Below the motor of a levitated vacuum pump, two touchdown bearings catch the shaft when power fails. Their housing also carries the axial magnets. Heights are from its underside.

The bearings are 37 mm across and fill 0 to 18 mm. The shaft above them is 26 mm thick. The column's end face lies at 6 mm, with a 90 mm bore and six M4 threads from 15° on a 101 mm circle. The surrounding cavity is 112 mm wide.

The magnets, 86 mm across, bolt flat to the underside with four M4 screws from 45° on a 75 mm circle. Four 1 mm thick strips, 11.4 mm wide, sit there at 30°, 120°, 240° and 330°, each on one M3 screw with a 1.65 mm head, 41.5 mm out. Three unbroken looms, up to 5.5 mm thick, descend at 90°, 180° and 270° on a 71 mm circle and turn outward past the magnets.

At worst a magnet drives the bearings upward with 210 × (0.6 / 0.2)² = 1,900 N. Make 400 yearly, for rough vacuum.

One turned piece of 6061-T6 locates both bearings and the magnets. An 89.95 mm spigot centres it in the column, and a 6 mm flange, 110 mm across, takes the six screws.

The bearing seat is open from below, so the bearings go in from there and the magnet closes them in. At the top they meet a lip 3 mm thick that reaches in 2.5 mm. With 1,900 N at half that reach, it bends at (1,900 / 116) × 1.25 / (3² / 6) = 14 MPa. Its 32 mm hole clears the shaft by 3 mm.

The looms have no plugs, so they could be threaded through holes before their ends are soldered, but holes on the 71 mm circle would open under the 86 mm magnets. Three 8 mm notches, open at the rim, let them turn outward past the magnets, and be laid in from the side.

The four strips lie in milled seats 12 mm wide, which stop them turning on their single screws. The seats are 3 mm deep, more than the 2.65 mm of strip and screw head, so the magnet still sits flat.

CAD program (CadQuery, mm):

```python
"""Bearing housing."""

import cadquery as cq

EDGE = 0.3
PLAY = 0.05
CLEAR = {3: 3.4, 4: 4.5, 5: 5.5, 6: 6.6, 8: 9, 12: 14}
TAPPED = {3: 7.5, 4: 10, 5: 11, 6: 12, 8: 15, 12: 24}  # depth of blind threads
CAVITY_R = 56
COLUMN_Z = 74
CORE_R = 45
MAGNET_SCREWS = (37.5, 4, 45)
LOWER_BEARING = (10, 18.5, 9)
HOUSING_Z, HOUSING_SCREWS = 68, (50.5, 6, 15)
LOOMS = {"Sensors": (90, 4.5), "Radial magnets": (180, 5.5), "Motor": (270, 3.5)}  # where each comes down the column, and how thick it is
LOOM_R = 35.5
NOTCH_W = 8
BAR_ANGLES = (30, 120, 240, 330)
BAR_SCREW_R, BAR_SEAT = 41.5, (12, 3)

flange, spigot_r, seat_r, seat = COLUMN_Z - HOUSING_Z, CORE_R - PLAY / 2, LOWER_BEARING[1], 2 * LOWER_BEARING[2]

spigot = cq.Workplane("XY").circle(spigot_r).extrude(seat + 3).edges(">Z").chamfer(EDGE)
housing = (
    cq.Workplane("XY")
    .circle(CAVITY_R - 1)
    .extrude(flange)
    .edges("%CIRCLE")
    .chamfer(EDGE)
    .union(spigot)
    .cut(cq.Workplane("XY").circle(seat_r).extrude(seat))
    .cut(cq.Workplane("XY").circle(seat_r - 2.5).extrude(seat + 3))
)
housing = housing.edges(cq.selectors.RadiusNthSelector(0)).chamfer(EDGE)
housing = housing.faces("<Z").edges(cq.selectors.RadiusNthSelector(0)).chamfer(EDGE)

radius, count, start = HOUSING_SCREWS
housing = housing.cut(
    cq.Workplane("XY").polarArray(radius, start, 360, count).circle(CLEAR[4] / 2).extrude(flange)
)

# the looms are laid in from the side, and sweep out past the axial magnets
notch = cq.Workplane("XY").center(LOOM_R + 10, 0).slot2D(20 + NOTCH_W, NOTCH_W).extrude(seat + 3)
for angle, _ in LOOMS.values():
    housing = housing.cut(notch.rotate((0, 0, 0), (0, 0, 1), angle))

radius, count, start = MAGNET_SCREWS
housing = housing.cut(
    cq.Workplane("XY").polarArray(radius, start, 360, count).circle(4 / 2).extrude(TAPPED[4])
)

# these seats keep the tie bars from turning, and sink their screws
bar_seat = (
    cq.Workplane("XY")
    .center(BAR_SCREW_R + 10, 0)
    .slot2D(20 + BAR_SEAT[0], BAR_SEAT[0])
    .extrude(BAR_SEAT[1])
)
bar_screw = cq.Workplane("XY").center(BAR_SCREW_R, 0).circle(3 / 2).extrude(BAR_SEAT[1] + TAPPED[3])
bar = bar_seat.union(bar_screw)
for angle in BAR_ANGLES:
    housing = housing.cut(bar.rotate((0, 0, 0), (0, 0, 1), angle))

result = housing
```
